On a spin coater, a 6 mm glass lid is clamped at its rear edge between the metal flap of a hinge and a steel plate. Design the layer that keeps metal off the glass, one piece above and one below.

- The flap's flat underside is 42 mm wide and 14.5 mm long; the steel plate is 42 × 13 mm.
- Two M4 screws, 26 mm apart on the middle line of the plate, pass through 6.5 mm holes in the glass. A loose plastic sleeve, 6 mm outside, lines each hole.
- The handle is 210 mm in front of the clamp. A push of 50 N there, against the open stop, must not work the clamp loose, and the lid must not sag over the years.
- Solvent vapour and occasional splashes of acetone, isopropanol and PGMEA, at 15 to 35 °C.
- Quantity: 600 a year, two per machine.

The layer has to be hard as well as kind to glass. Every 0.1 mm that it gives across the 13 mm clamp moves the handle by 0.1 × 210 / 13 = 1.6 mm, so rubber would let the lid sag. The 50 N push makes 10.5 N m, which is a pair of forces of about 10.5 / 0.013 = 800 N at the clamp's edges.

I chose polyester film, 0.3 mm thick. It is stiff, softer than glass, and stands splashes of these solvents. It is laser-cut flat, which needs no tool at 600 a year.

The outline is 42 × 13 mm, the full area of the steel plate, so no metal edge bears on bare glass. The holes are 4.5 mm, enough for the M4 screws but smaller than the 6.5 mm holes in the glass. The film thus covers the rim of each hole and keeps the loose sleeve in. The piece is symmetrical and fits either side of the glass.

CAD program (FreeCAD, mm):

```python
"""Hinge pad."""

import FreeCAD as App
import Part
from FreeCAD import Vector

CLEAR = {2: 2.4, 3: 3.4, 4: 4.5, 5: 5.5}
HINGE_Y = 103
HINGE_W = 42
LEAF_L = 15
HINGE_PAD_L, HINGE_PAD_T = 13, 0.3
HINGE_PAD_Y = HINGE_Y - LEAF_L + HINGE_PAD_L / 2
HINGE_LID_SCREWS = [(i * 13, HINGE_PAD_Y) for i in (-1, 1)]
HANDLE_EDGE_R = 1.5
thickness = HINGE_PAD_T

# A hard film on each side of the glass keeps the metal off it
pad = Part.makeBox(HINGE_W, HINGE_PAD_L, thickness, Vector(-HINGE_W / 2, -HINGE_PAD_L / 2, 0))
corners = [e for e in pad.Edges if e.BoundBox.ZLength > thickness / 2]
pad = pad.makeFillet(HANDLE_EDGE_R, corners)
for x, _ in HINGE_LID_SCREWS:
    pad = pad.cut(Part.makeCylinder(CLEAR[4] / 2, thickness + 2, Vector(x, 0, -1)))

result = pad
Part.show(result)
```
